Please design the piston rod for a fork-spreading cylinder with a 40 mm bore. At 14 MPa it must push 17.6 kN and still pull at least 9 kN. Fully out, the cylinder measures 1,274 mm between its end bearings. The distance from the piston's front face to the washer at the fork is 666 mm.

The piston has a pilot 16.98 mm across and 7 mm long, then an M16 stud ending 30 mm from its face. At the fork, an M16 bolt enters 27 mm and is tightened to 80 Nm, so the rod has to be held meanwhile. With the cylinder closed, the last 99 mm at that end stays outside the barrel. The gland will be bored, and its seals bought, to suit your diameter; they are slid on from the piston's end. Mud and rain reach the rod. 600 a year.

Pull and buckling fix the diameter between them. A 28 mm rod leaves an annulus that pulls 8.97 kN, just short. A 25 mm rod pulls 10.7 kN. Taken as a bare bar over the full 1,274 mm, it buckles at about 24 kN, above the 17.6 kN push, and the barrel stiffens it further.

I use ground C45 bar, hard chromed against rust and grit. Both ends are tapped M16, 34 mm deep, so the bar needs no turned spigots. At the piston's end a reamed 17 mm register, 10 mm deep, centres the pilot; a thread alone would not. The outside there has a 20 degree bevel 3 mm long, to lead the gland's seals on. The end face left between bevel and register bears the push at about 97 MPa.

Two spanner flats, 22 mm across and 16 mm long, start 45 mm from the fork's end. They stay outside the barrel, so their edges never touch a seal.

CAD program (FreeCAD, mm):

```python
"""Rod."""

import math
import FreeCAD as App
import Part
from FreeCAD import Vector

M16 = (16, 2, 14)
RUN_OUT = 2.5  # pitches drilled beyond a blind thread
FORK_W = 120
FORK_CLOSED = 130
RAIL_L = 1550
BAR_W = 65
BAR_Y = RAIL_L / 2 - BAR_W
ROD_WASHER = (17, 40, 6)
ROD_D = 25
BASE_L = 60
SPIGOT_L = 6
STOP_L = 2
PISTON_Z = BASE_L + SPIGOT_L + STOP_L
PISTON_L = 40
REGISTER_D = 17
REGISTER_L = 10
ROD_L = BAR_Y + FORK_CLOSED - FORK_W / 2 - ROD_WASHER[2] - PISTON_Z - PISTON_L
ROD_TAP, ROD_FLATS, ROD_FLAT_L, ROD_FLAT_FROM = 34, 22, 16, 45
ROD_BEVEL, BEVEL_ANGLE = 3, 20  # lead-in for the gland's seals, at the piston's end


def tapped(thread, depth):
    """A blind tapped hole, down from the origin."""
    d, pitch, core = thread
    drill = depth + RUN_OUT * pitch
    down = Vector(0, 0, -1)
    return Part.makeCylinder(d / 2, depth, Vector(0, 0, 0), down).multiFuse([
        Part.makeCylinder(core / 2, drill, Vector(0, 0, 0), down),
        Part.makeCone(core / 2, 0, 0.3 * core, Vector(0, 0, -drill), down),
    ])


bevel = Part.makeCone(
    ROD_D / 2 - ROD_BEVEL * math.tan(math.radians(BEVEL_ANGLE)), ROD_D / 2, ROD_BEVEL
)
rod = bevel.fuse(Part.makeCylinder(ROD_D / 2, ROD_L - ROD_BEVEL, Vector(0, 0, ROD_BEVEL)))
hole = tapped(M16, ROD_TAP)
rod = rod.cut(hole.rotated(Vector(0, 0, 0), Vector(1, 0, 0), 180))
rod = rod.cut(hole.translated(Vector(0, 0, ROD_L)))
rod = rod.cut(Part.makeCylinder(REGISTER_D / 2, REGISTER_L))

# spanner flats
for x in (-ROD_FLATS / 2 - ROD_D, ROD_FLATS / 2):
    corner = Vector(x, -ROD_D / 2, ROD_L - ROD_FLAT_FROM - ROD_FLAT_L)
    rod = rod.cut(Part.makeBox(ROD_D, ROD_D, ROD_FLAT_L, corner))

result = rod.removeSplitter()
Part.show(result)
```
